A folding drone needs an arm that carries one rotor and its drive. Datum: hinge axis at x 0, rotor axis at x 89.5, z up from the underside, in mm.

1. Hinge: a post 4.2 across at its foot, which narrows to 4.1 at z 5 and is at most 4.02 above that, between fixed pads that leave 8.46 of height. The arm swings 121 degrees.
2. A sprung tongue's bump, 1.3 wide at its tip and 4.2 high, must click 0.6 deep into the root, 5.8 from the axis, at 90 and 211 degrees from the arm's direction.
3. Motor: 8.5 across, x 58.3 to 78.3, axis at z 6. With its gears it gives off 2.4 W at full thrust.
4. Upper shaft bush: 4 across, its 5 mm flange facing down at z 9.1.
5. A gear 17.1 across turns below that flange.
6. A cover closes the underside on 1.4 screws at (89.5, ±11.4) and (34, 0).
7. Two 0.9 leads, plugs fitted, leave upward through the root.
8. The rotor lifts 0.7 N. Its hub turns above z 15.1, with a 3.9 stem round the shaft that reaches down to z 13.1.
9. 100,000 a year.

Everything inside goes in from below, so the arm is an open channel in moulded ABS with 1.0 mm walls. It grows from 8.4 mm deep at the root to 12 mm over the motor, then widens into a round pod.

Lift bends it most near the root. At x 12 the moment is 0.7 x 77.5 = 54 N mm. The upright parts of the two side walls alone, 5 mm high and 1 mm thick, give 2 x 5² / 6 = 8.3 mm³, so the stress stays below 7 MPa, which is low for ABS.

Two ribs with round seats locate the motor. A boss under the pod's top holds the bush. Nine slots in the pod and six vents over the motor let air through.

The root has two flat-sided notches for the bump. The leads leave through a slot in its top, and a 1 mm slit from the side lets them in without taking off their plugs. Short ribs brace the hinge's boss.

CAD program (CadQuery, mm):

```python
"""Rear right arm."""

import math
import cadquery as cq

THIN = 1.0  # walls
RIB = 1.0
DRAFT = 0.6  # degrees, on ribs, bosses and bores
TAPER = math.tan(math.radians(DRAFT))
SMALL = 1.4
SMALL_PILOT = 1.1
SMALL_BOSS = 3.0
REAR_FOLD = 121
ROOT_R, ROOT_H = 5.8, 8.4
POST_D = 4.2
POST_PLAY = 0.12
TONGUE_GAP = 0.35
BUMP_IN = 0.6
BUMP_TIP = 1.3
BUMP_H = 4.2
BUMP_FLANKS = (33, 53)  # toward the tongue's tip, where the load pulls the bump in, and toward its root, where it lifts it
LEAD_SLIT = 1.0  # a motor's leads are laid in through it with their plug on, and the bump bridges it
REAR_L = 89.5
ARM_H, ARM_HALF = 12.0, 5.6
ARM_ROOT_HALF = 5.2
BEVEL_H, BEVEL_W = 3.0, 1.8
REAR_RISE = (8, 27)  # where the back climbs to its full height
FLARE_FROM, FLARE_TO, FLARE = 24.0, 8.5, 4.6  # the arm widens into the pod
POD = [(14.0, 0), (13.0, 6.3), (11.2, 12.6)]
POD_TOP, WELL_R, WELL_Z = 13.9, 3.5, 12.6
POD_RING = (10.2, 13.1, 0.3)  # the groove round its dome: radius, height of the cutter's middle, its radius
SLOTS, SLOT_R, SLOT_L, SLOT_W, SLOT_START = 9, 7.3, 3.9, 1.4, 28
VENT_AT, VENT_PITCH, VENT_ROWS, VENT_L, VENT_W = 23.8, 5.5, 3.6, 3.4, 1.5
ARM_RIBS, ARM_RIB_Z = (22, 45), 6.4
POD_SCREW_R = 11.4
ARM_SCREW_X = 34.0
PAD_TOP = 2.1
COVER_FROM = 7.2
COVER_SEAT_X = 11.0
COVER_SEAT_R = 10.0
COVER_SEAT_ANGLE = 22
MOTOR_Z, MOTOR_FROM = 6.0, 11.2  # its axis, and its front face from the rotor axis
MOTOR_D = 8.5
MOTOR_L = 20
SADDLES = (14.5, 26.5)  # from the rotor axis
BUSH_BORE = 2.0
BUSH_D = 4.0
BUSH_L = 2.5
BUSH_T = 0.5
BUSH_Z = (1.0, 9.1)  # faces of the two flanges


def ease(x, start, end):
    t = max(0, min(1, (x - start) / (end - start)))
    return t * t * (3 - 2 * t)


def polar(r, degrees, centre=(0, 0)):
    return centre[0] + r * math.cos(math.radians(degrees)), centre[1] + r * math.sin(math.radians(degrees))


def outline(corners, inset=0.0, z=0.0):
    """A closed outline through corners (x, y, radius), with its sides moved inward by inset."""
    points, count = [cq.Vector(c[0], c[1], z) for c in corners], len(corners)
    hand = math.copysign(1, sum(points[k - 1].cross(points[k]).z for k in range(count)))
    ends = []
    for k, corner in enumerate(corners):
        a, b = (points[k] - points[k - 1]).normalized(), (points[(k + 1) % count] - points[k]).normalized()
        turn = math.atan2(a.cross(b).z, a.dot(b))
        tip = points[k] + cq.Vector(-a.y - b.y, a.x + b.x, 0) * (hand * inset / (1 + a.dot(b)))
        r = max(corner[2] - inset * math.copysign(1, turn * hand), 0.2) if len(corner) > 2 and corner[2] else 0
        reach = r * math.tan(abs(turn) / 2)
        middle = tip + (b - a).normalized() * (r / math.cos(turn / 2) - r) if r else None
        ends.append((tip - a * reach, middle, tip + b * reach))
    edges = []
    for k, (start, middle, end) in enumerate(ends):
        if middle is not None:
            edges.append(cq.Edge.makeThreePointArc(start, middle, end))
        edges.append(cq.Edge.makeLine(end, ends[(k + 1) % count][0]))
    return cq.Wire.assembleEdges(edges)


def drafted(corners, z0, z1, taper=TAPER):
    """An outline that narrows from z0 toward z1."""
    return cq.Solid.makeLoft([outline(corners, 0, z0), outline(corners, taper * abs(z1 - z0), z1)], True)


def block(x0, x1, y0, y1, z0, z1, r=0, taper=0.0):
    return drafted([(x0, y0, r), (x1, y0, r), (x1, y1, r), (x0, y1, r)], z0, z1, taper)


def rib(a, b, z0, z1, thick=RIB):
    """A drafted rib from a to b in plan, rooted at z0 and thick at its free edge z1."""
    side = cq.Vector(a[1] - b[1], b[0] - a[0], 0).normalized() * (thick / 2)
    corners = [(p[0] + s * side.x, p[1] + s * side.y) for p, s in ((a, -1), (b, -1), (b, 1), (a, 1))]
    return drafted(corners, z1, z0, -TAPER)


def peg(centre, z0, z1, d, taper=TAPER):
    """A boss or a cored hole: d across at z0, narrowing toward z1."""
    base, high = cq.Vector(centre[0], centre[1], z0), z1 - z0
    if taper:
        return cq.Solid.makeCone(d / 2, d / 2 - taper * high, high, base)
    return cq.Solid.makeCylinder(d / 2, high, base)


def pilot(centre, z0, z1, d):
    """A screw's pilot hole from z0 to z1, with a lead-in."""
    return [peg(centre, z0, z1, d, 0), peg(centre, z0, z0 + 0.3, d + 0.5, 1)]


def group(solids):
    return cq.Workplane().newObject(solids)


def bump_plan(reach):
    """The notch for the flat-sided bump, on the -y side of the hinge; it reaches that far into the root."""
    deep, y = reach + TONGUE_GAP + 0.1, reach - ROOT_R
    ahead, behind = (BUMP_TIP / 2 + deep / math.tan(math.radians(flank)) for flank in BUMP_FLANKS)
    return [(-ahead, y - deep), (behind, y - deep), (BUMP_TIP / 2, y, 0.3), (-BUMP_TIP / 2, y, 0.3)]


def arm_beam(inset=0.0):
    """The beam of the arm: flat below, bevelled above, rising from the root and widening into the pod."""
    sections = []
    for k in range(29):
        x = (REAR_L - FLARE_TO) * k / 28 + inset * (1 - k / 14) * -0.3
        flare = max(0, (x - REAR_L + FLARE_FROM) / (FLARE_FROM - FLARE_TO))
        half = ARM_ROOT_HALF + (ARM_HALF - ARM_ROOT_HALF) * ease(x, 14, 50) + FLARE * flare ** 2.5 - inset * 0.25 * flare ** 3
        shoulder = half - 0.15 - 0.45 * FLARE * flare ** 2.5
        high = ROOT_H - 0.15 + (ARM_H - ROOT_H + 0.15) * ease(x, *REAR_RISE)
        low = half + (half - shoulder) * 3 / (high - BEVEL_H)
        side = [(low, -3, 0), (shoulder, high - BEVEL_H, 1.8), (shoulder - BEVEL_W, high, 1.4)]
        corners = [(hand * y, z, r) for hand in (1, -1) for y, z, r in side[::hand]]
        sections.append(outline(corners, inset, x).moved(cq.Plane.named("YZ").location))
    return cq.Solid.makeLoft(sections)


def pod(inset=0.0):
    (r0, z0), (r1, z1), (r2, z2) = POD
    profile = (
        cq.Workplane()
        .moveTo(r0 + 0.1 - inset, z0 - 1)
        .threePointArc((r1 - inset, z1), (r2 - 0.75 * inset, z2 - inset))
        .threePointArc((7.5, POD_TOP - 0.45 - inset), (WELL_R + inset, POD_TOP - inset - 0.05 * inset))
        .lineTo(WELL_R - 0.3 + inset, WELL_Z - inset)
        .lineTo(0, WELL_Z - inset)
        .lineTo(0, z0 - 1)
        .close()
    )
    form = cq.Sketch().face(profile.val())
    if not inset:
        form = (
            form.vertices(cq.selectors.NearestToPointSelector((r2, z2, 0))).fillet(0.8).reset()
            .vertices(cq.selectors.NearestToPointSelector((WELL_R, POD_TOP, 0))).fillet(0.5).reset()
            .push([POD_RING[:2]]).circle(POD_RING[2], mode="s").reset()
        )
    return (
        cq.Workplane("XZ")
        .placeSketch(form)
        .revolve(360, (0, 0, 0), (0, 1, 0))
        .rotate((0, 0, 0), (0, 0, 1), 180)
        .translate((REAR_L, 0, 0))
    )


def turned(solid, angle):
    return solid.rotate(cq.Vector(0, 0, 0), cq.Vector(0, 0, 1), angle)


DETENT_ANGLES = (90, 90 + REAR_FOLD)  # where the arm's root meets its tongue, folded and open
LEAD_ANGLE = sum(DETENT_ANGLES) / 2  # where the motor's leads leave the root: it faces the body when the arm is half open


def detent_notches():
    return [turned(drafted(bump_plan(BUMP_IN), 0, BUMP_H + 0.3), angle + 90) for angle in DETENT_ANGLES]


def lead_notch():
    """A slot in the root's top, open to the side by a slit."""
    slit = block(4.2, ROOT_R + 1, -LEAD_SLIT / 2, LEAD_SLIT / 2, 0, 10, taper=-TAPER)
    return [turned(solid, LEAD_ANGLE) for solid in (block(3.3, 4.7, -2.0, 2.0, ROOT_H - 2, 10, 0.6), slit)]


def root_ribs():
    """They brace the pivot's boss: along the beam, behind the open notch and on the side that the leads leave free."""
    return [
        rib((2.8, 0), (COVER_FROM - 0.4, 0), ROOT_H - 1, -0.5),
        *(rib(polar(2.8, angle), polar(5, angle), ROOT_H - 1, -0.5, thick) for angle, thick in ((DETENT_ANGLES[1], 1.6), (-90, RIB))),
    ]


def motor_seat():
    return cq.Solid.makeCylinder(
        (MOTOR_D - 0.03) / 2, MOTOR_L, cq.Vector(REAR_L - MOTOR_FROM - MOTOR_L, 0, MOTOR_Z), cq.Vector(1, 0, 0)
    )


def inside():
    """The room inside, less its bosses and ribs."""
    x, y = centre = (REAR_L, 0)
    room = (
        cq.Workplane(obj=peg((0, 0), -1, ROOT_H - 1.25, 2 * ROOT_R - 2.5))
        .union(arm_beam(THIN))
        .union(pod(THIN))
    )
    bosses = [
        peg((0, 0), -3, 12, POST_D + POST_PLAY + 1.95, -TAPER),
        peg(centre, BUSH_Z[1] + BUSH_T, 14, BUSH_D + 2, 0),
        peg((ARM_SCREW_X, 0), PAD_TOP, 14, SMALL_BOSS, -TAPER),
    ]
    pads = [
        block(x - 1.55, x + 1.55, *sorted((side * (POD_SCREW_R - SMALL), side * 17)), PAD_TOP, 14, 1.45, -TAPER)
        for side in (-1, 1)
    ]
    saddles = [rib((x - at, -9), (x - at, 9), 14, MOTOR_Z + 0.8).cut(motor_seat()) for at in SADDLES]
    behind = x - MOTOR_FROM - MOTOR_L - RIB / 2 - 0.1
    ribs = [rib((behind, -9), (behind, 9), 14, MOTOR_Z + 2.8), *(rib((at, -9), (at, 13), 14, ARM_RIB_Z) for at in ARM_RIBS)]
    seats = [
        [(COVER_SEAT_X, -1.8), (COVER_SEAT_X, -7)],  # the side that the leads leave free
        *([polar(r, side * COVER_SEAT_ANGLE, centre) for r in (COVER_SEAT_R, 15)] for side in (-1, 1)),
    ]
    return (
        room.cut(group(bosses))
        .cut(group(root_ribs()))
        .cut(group(pads))
        .cut(group(saddles))
        .cut(group(ribs))
        .cut(group([rib(*ends, 14, THIN) for ends in seats]))
    )


def right_arm():
    x, y = centre = (REAR_L, 0)
    cover_screws = [(x, -POD_SCREW_R), (x, POD_SCREW_R), (ARM_SCREW_X, 0)]
    arm = (
        cq.Workplane(obj=peg((0, 0), 0, ROOT_H, 2 * ROOT_R))
        .faces(">Z").edges().chamfer(0.1)
        .union(arm_beam())
        .union(pod())
        .cut(inside())
        .cut(cq.Workplane(origin=(0, 0, -10)).box(300, 100, 10, centered=(True, True, False)))
    )
    pivot = [peg((0, 0), 0, ROOT_H, POST_D + POST_PLAY), peg((0, 0), 0, 0.3, POST_D + POST_PLAY + 0.5, 1)]
    bush = [
        peg(centre, BUSH_Z[1], BUSH_Z[1] + BUSH_L, BUSH_D - 0.06, 0),
        peg(centre, BUSH_Z[1] + BUSH_T, BUSH_Z[1] + BUSH_T + 0.3, BUSH_D + 0.4, 1),
        peg(centre, 9, 15, BUSH_BORE + 0.6, 0),
    ]
    pilots = [hole for at in cover_screws for hole in pilot(at, PAD_TOP, PAD_TOP + 4.8, SMALL_PILOT)]
    slots = (
        cq.Workplane(origin=(x, y, 15))
        .polarArray(SLOT_R, -SLOT_START, 360, SLOTS)
        .slot2D(SLOT_L, SLOT_W)
        .extrude(-4.3)
    )
    vents = (
        cq.Workplane(origin=(x - VENT_AT, y, 15))
        .rarray(VENT_PITCH, VENT_ROWS, 3, 2)
        .slot2D(VENT_L, VENT_W)
        .extrude(-4.3)
    )
    return (
        arm.cut(group([*pivot, *lead_notch(), *detent_notches()]))
        .cut(group(bush))
        .cut(group(pilots))
        .cut(slots)
        .cut(vents)
    )


result = right_arm()
```
